Cover for the front half of a toy forearm's drive shaft, 50,000 a year. It also has to keep a crown gear at the wrist in mesh.

Lengths run from the wrist's axis back toward the elbow; depths run outward from the forearm core's side face.

- The core carries half-round stubs, 4.8 mm in diameter, above and below at 45 mm. A ring cap goes over each.
- The shaft is 2 mm hexagon bar, 3.8 mm deep. A ribbed thumb barrel and its washer end at 55.15 mm.
- The shaft's pinion lies at 12.1 to 19.8 mm, 11.7 mm across its tips. Its 4.6 mm neck runs on to 23.8 mm.
- A rib on the core, 4.4 mm wide, stands out 1.3 mm from its side face, from 20.1 to 23.5 mm. It ends 0.2 mm short of the neck.
- The crown gear's hub is 16.2 mm in diameter, on the wrist's axis. Its tooth tips begin 7.95 mm deep.
- The gripper's housing stands 0.25 mm behind the core's face plane. Ahead of the wrist's axis it reaches farther out, but keeps 10.2 mm away from that axis.

The teeth push with up to 31 N when the gripper jams.

The crown gear would lean away from its pinion if it were held on one side only. So this housing carries a second bearing for it. Two arms reach past the pinion, 12.6 mm apart inside, which clears its tips by 0.45 mm on each side. They end in an eye with a 16.35 mm bore on the crown's hub. The eye is 7.5 mm deep and stops 0.45 mm short of the crown's teeth.

Behind it the housing is a hollow ABS shell with 1.6 mm walls, from 20 to 55 mm. Its front wall has a 4.9 mm saddle for the pinion's neck. The core's rib closes the saddle, for the teeth push the pinion toward the core. Its rear wall lets the bar through and gives the barrel's washer a face to run against.

At 45 mm it has half-round stubs that complete those on the core. The ring caps then hold both halves together and close the seam without screws. All hollows and saddles open toward the core, so the tool needs no side cores.

CAD program (build123d, mm):

```python
"""Front housing. X runs from the elbow's axis to the wrist's, at X = 130. The core's side face is at z = -9.7, and outward is -z."""

import math
from build123d import *

WALL = 1.6
DRAFT = 0.6  # degrees
TAPER = math.tan(math.radians(DRAFT))
PLAY = 0.3
GEAR_PLAY = 0.2
GAP = 0.2  # between faces that run on each other
LEAD = 0.4  # lead-in chamfers
JOURNAL = 4.6  # the pinion's neck
ADDENDUM = 0.85
DEDENDUM = 1.15
COARSE = 1.0
PINION_TEETH = 10
RACK_PINION_TEETH = 14
ARM_FACE = 7.7


def polar(radius, angle, centre=(0, 0)):
    return centre[0] + radius * math.cos(math.radians(angle)), centre[1] + radius * math.sin(math.radians(angle))


def heading(a, b):
    return math.degrees(math.atan2(b[1] - a[1], b[0] - a[0]))


def tip_d(module, teeth):
    return module * (teeth + 2 * ADDENDUM)


LINK = 130  # from the elbow's axis to the wrist's
FORE_HALF = 7.5
FORE_FAR_SEAM = -9.7
FORE_SHAFT_X = -13.5
PINION_START = 12.1
ROOT_WALL = PINION_START + ARM_FACE + GAP
FORE_END = LINK - ROOT_WALL
BARREL_AT = 53
BARREL_LENGTH = 21
FAR_PEGS = (41, 85)
PEG_D = 4.8
PEG_LENGTH = 3
FAR_SEAT, NEAR_SEAT = FORE_HALF + 0.45, FORE_HALF + 0.2  # of the peg caps
PINION_R = COARSE * PINION_TEETH / 2
WRIST_CROWN_X = FORE_SHAFT_X - PINION_R
WRIST_HUB = tip_d(COARSE, RACK_PINION_TEETH) + 0.5  # of the wrist crown
WRIST_EYE, WRIST_EYE_X, WRIST_EYE_ARMS = 19.8, -17.2, (6.3, 8.2)  # the front housing's bearing on that hub


def disc(d, *places):
    with BuildSketch() as sketch:
        with Locations(*(places or [(0, 0)])):
            Circle(d / 2)
    return sketch.sketch


def rect(x0, y0, x1, y1, radius=0):
    (x0, x1), (y0, y1) = sorted((x0, x1)), sorted((y0, y1))
    return outline((x0, y0, radius), (x1, y0, radius), (x1, y1, radius), (x0, y1, radius))


def outline(*points):
    """A polygon; a third number rounds that corner."""
    area = sum(a[0] * b[1] - b[0] * a[1] for a, b in zip(points, [*points[1:], points[0]]))
    with BuildSketch() as sketch:
        Polygon(*[point[:2] for point in (points if area > 0 else points[::-1])], align=None)
        for radius in {point[2] for point in points if len(point) > 2 and point[2]}:
            spots = [point[:2] for point in points if point[2:] == (radius,)]
            fillet([v for v in sketch.vertices() if any(math.dist((v.X, v.Y), spot) < 1e-4 for spot in spots)], radius)
    return sketch.sketch


def top_bottom(*points):
    """An outline from its upper half."""
    return outline(*points, *[(x, -y, *rest) for x, y, *rest in reversed(points) if y])


def slot(a, b, d, end_d=None):
    """Round ends about a and b, joined by tangents."""
    r0, r1, way = d / 2, (end_d or d) / 2, heading(a, b)
    side = math.degrees(math.acos((r0 - r1) / math.dist(a, b)))
    with BuildSketch() as sketch:
        with BuildLine():
            ThreePointArc(polar(r0, way + side, a), polar(-r0, way, a), polar(r0, way - side, a))
            Line(polar(r0, way - side, a), polar(r1, way - side, b))
            ThreePointArc(polar(r1, way - side, b), polar(r1, way, b), polar(r1, way + side, b))
            Line(polar(r1, way + side, b), polar(r0, way + side, a))
        make_face()
    return sketch.sketch


def saddle(d, at, way=1):
    """A half-round seat with drafted sides, open upward (1) or downward (-1)."""
    return slot(at, (at[0], at[1] + way * 40), d, d + 1.2)


def prism(sketch, z0, z1, taper=DRAFT):
    """The sketch at z0, drawn out to z1 and narrowing on the way."""
    way = 1 if z1 > z0 else -1
    solids = extrude(Pos(0, 0, z0) * sketch, abs(z1 - z0), dir=(0, 0, way), mode=Mode.PRIVATE).solids()
    if taper:
        sides = lambda solid: [face for face in solid.faces() if abs(face.normal_at().Z) < 0.5]
        solids = [solid.draft(sides(solid), Plane((0, 0, z0), z_dir=(0, 0, way)), taper) for solid in solids]
    return Part(solids)


def pad(sketch, z0, z1, taper=DRAFT):
    add(prism(sketch, z0, z1, taper))


def pocket(sketch, z0, z1, taper=DRAFT):
    cut(prism(sketch, z0, z1, taper))


def taper_of(length):
    """Short seats need no draft."""
    return 0 if length <= 3 else TAPER


def bore(d, z0, z1, *places, straight=False):
    """Round holes to z1, with a lead-in at their mouth z0."""
    taper = 0 if straight else taper_of(abs(z1 - z0))
    lead, end = math.copysign(LEAD, z1 - z0), d / 2 - abs(z1 - z0) * taper
    core = turned((0, z0), (d / 2 + LEAD, z0), (d / 2 - LEAD * taper, z0 + lead), (end, z1), (0, z1))
    cut(*[Pos(at) * core for at in places or [(0, 0)]])


def cut(*solids):
    add(list(solids), mode=Mode.SUBTRACT)


def along_x(sketch, x0, x1, taper=0):
    """A sketch in (y, z), drawn out along x."""
    return Plane.YZ * prism(sketch, x0, x1, taper)


def along_y(sketch, y0=-60, y1=60, taper=0):
    """A sketch in (x, z), drawn out along y."""
    return Plane.XZ * prism(sketch, -y0, -y1, taper)


def turned(*points):
    """A profile in (radius, z), revolved about z."""
    return revolve(Plane.XZ * outline(*points), Axis.Z, mode=Mode.PRIVATE)


def narrowed(d, length):
    """What the draft leaves of a diameter after this length."""
    return d - 2 * length * TAPER


def crown_root(module, pitch_z, facing):
    return pitch_z - facing * DEDENDUM * module


def shaft_seat(x, start, end, way, d=JOURNAL + PLAY):
    """Saddle for an arm shaft, open toward the core."""
    return along_x(saddle(d, (0, x), way), start, end)


def half_pegs(stations, seam, way, seat_end=None):
    """Half of each peg on the top and bottom of the forearm; a cap over both halves closes the seam."""
    for x in stations:
        if seat_end:
            pad(Sketch() + [rect(x - 2.7, side * (FORE_HALF - 1), x + 2.7, side * FAR_SEAT) for side in (1, -1)], seam, seat_end)
        half = disc(PEG_D, (x, seam)) & rect(x - 3, seam, x + 3, seam + way * 3)
        add([along_y(half, side * (FORE_HALF - 0.5), side * (NEAR_SEAT + PEG_LENGTH)) for side in (1, -1)])


seam, outer, start, wrist = FORE_FAR_SEAM, -18.4, BARREL_AT + BARREL_LENGTH + 1, (LINK, 0)
inside, half = WRIST_EYE_ARMS
plan = lambda i: top_bottom((start + i, FORE_HALF - i), (91, FORE_HALF - i), (97, 5.2 - i), (101 + i / 2, 5.2 - i), (106 + i / 2, half - i), (FORE_END - i, half - i))
with BuildPart() as housing:
    pad(plan(0), seam, outer)
    # Two arms reach round the pinion to an eye on the wrist crown's hub: the wrist's second bearing, which keeps the two in mesh
    pad(rect(FORE_END - 1, -half, LINK, half) - rect(FORE_END - 2, -inside, LINK, inside) + disc(WRIST_EYE, wrist), seam, WRIST_EYE_X)
    bore(narrowed(WRIST_HUB, WRIST_EYE_X - crown_root(COARSE, WRIST_CROWN_X, 1)) + GEAR_PLAY, WRIST_EYE_X, seam, wrist)
    pocket(plan(WALL), seam, outer + WALL)
    cut(shaft_seat(FORE_SHAFT_X, FORE_END - 3, FORE_END + 1, 1), shaft_seat(FORE_SHAFT_X, start - 1, start + 3, 1, 3))
    half_pegs(FAR_PEGS[1:], seam, -1, -15)

result = housing.part
```
